Three motors at a robot's elbow drive three wheels that stand one behind another on a common line. This gear belongs to the motor that drives the farthest wheel. Measure from the motor's mounting face.

- Motor shaft: Ø19, 6 mm key, shoulder at 6 mm, end at 40 mm with an M8 thread in it.
- Its wheel: module 2, 50 teeth, 20°, from 71 to 85 mm. The axes are 80 mm apart.
- The two other wheels, Ø104 over their tips, turn on the same line as that wheel, at 19 to 33 mm and 45 to 59 mm. Once the gear is home, they must not be touched. All three wheels are in place when the motor goes in, and still turn freely.
- The gear enters with the motor through a 74 mm hole. The room for its teeth ends at 96 mm, but near the gear's axis it goes on to 108 mm.
- Peak torque is 16 N·m, top speed 5,000 rpm, in grease.
- Yearly need: 1,500.

The wheel starts 31 mm beyond the end of the motor shaft, so the pinion has to bridge that distance itself. It is one piece, 87 mm long. A slim hub stands on the shaft's shoulder, and 30 teeth of module 2 lie from 70 to 93 mm.

The hub is Ø32. It passes the two other wheels with 80 − 52 − 16 = 12 mm to spare, where teeth carried along the whole length would strike them. The tips, at Ø64, pass the 74 mm hole. On the way in they overlap the two other wheels by 32 + 52 − 80 = 4 mm, so each wheel is turned by hand until the teeth slide through its gaps. Once home, they stand 11 mm beyond the second wheel's teeth.

The bore is 19 mm right through. A long M8 screw with a washer on the far end clamps the gear to the shoulder, and the keyway carries the torque.

The hub bears the overhang easily: a tooth force of 567 N acting 38 mm beyond the shaft's end bends it with about 8 MPa. The motor's permitted shaft load still has to be checked against it.

42CrMo4 bar at 300 HB is turned, broached, ground in the bore and hobbed last, so the long hub isn't warped by a quench.

The part in CadQuery (millimetres):

```python
"""J4 pinion. Its toothed end is z = 0, 93 mm from the motor's mounting face, and z runs back toward the motor."""

import math
import cadquery as cq

BREAK = 0.5
HUB_PLAY = 0.02
KEY_RISE = {5: 2, 6: 2.5, 8: 3, 10: 3}  # DIN 6885: a key of this width stands so far out of its shaft
KEY_ROOM = 0.3
GEAR_STEP = 26  # between the three gear planes behind the forearm
BACKLASH = 0.1

module, teeth, face = 2, 30, 23
hub, length = 32, 35 + 2 * GEAR_STEP
shaft, key = 19, 6
radius = module * teeth / 2


def tooth_gap(module, teeth):
    """The gap between two involute teeth of 20 degrees, about +x."""
    radius, pressure = module * teeth / 2, math.radians(20)
    base, root = radius * math.cos(pressure), radius - 1.25 * module
    start = max(base + 0.1 * module, radius - 0.85 * module)

    def flank(r):
        roll = math.acos(base / r)
        angle = (math.pi * module / 2 + BACKLASH) / 2 / radius - math.tan(pressure) + pressure + math.tan(roll) - roll
        return r * math.cos(angle), r * math.sin(angle)

    side = [flank(start + (radius + 1.2 * module - start) * k / 5) for k in range(6)]
    other = [(x, -y) for x, y in reversed(side)]
    foot = (root, 0.1 * module)
    bend = side[0][1] - 0.08 * module
    return (
        cq.Workplane("XY")
        .moveTo(*foot)
        .bezier([(root, bend), side[0]], includeCurrent=True)
        .spline(side[1:], includeCurrent=True)
        .lineTo(*other[0])
        .spline(other[1:], includeCurrent=True)
        .bezier([(root, -bend), (foot[0], -foot[1])], includeCurrent=True)
        .close()
    )


tip, hub_r, bore = radius + module, hub / 2, (shaft + HUB_PLAY) / 2
blank = (
    cq.Workplane("XZ")
    .polyline([
        (tip - BREAK, 0), (tip, BREAK), (tip, face - BREAK), (tip - BREAK, face),
        (hub_r, face), (hub_r, length - BREAK), (hub_r - BREAK, length),
        (bore + BREAK, length), (bore, length - BREAK), (bore, BREAK), (bore + BREAK, 0),
    ])
    .close()
    .revolve(360, (0, 0, 0), (0, 1, 0))
)

gap = tooth_gap(module, teeth).extrude(face).val()
gaps = cq.Workplane("XY").polarArray(0, 180 / teeth, 360, teeth).eachpoint(lambda place: gap.moved(place))

keyway = cq.Workplane("XY").box(
    shaft / 2 + KEY_RISE[key] + KEY_ROOM, key + HUB_PLAY, length, centered=(False, True, False)
)

result = blank.cut(gaps).cut(keyway)
```
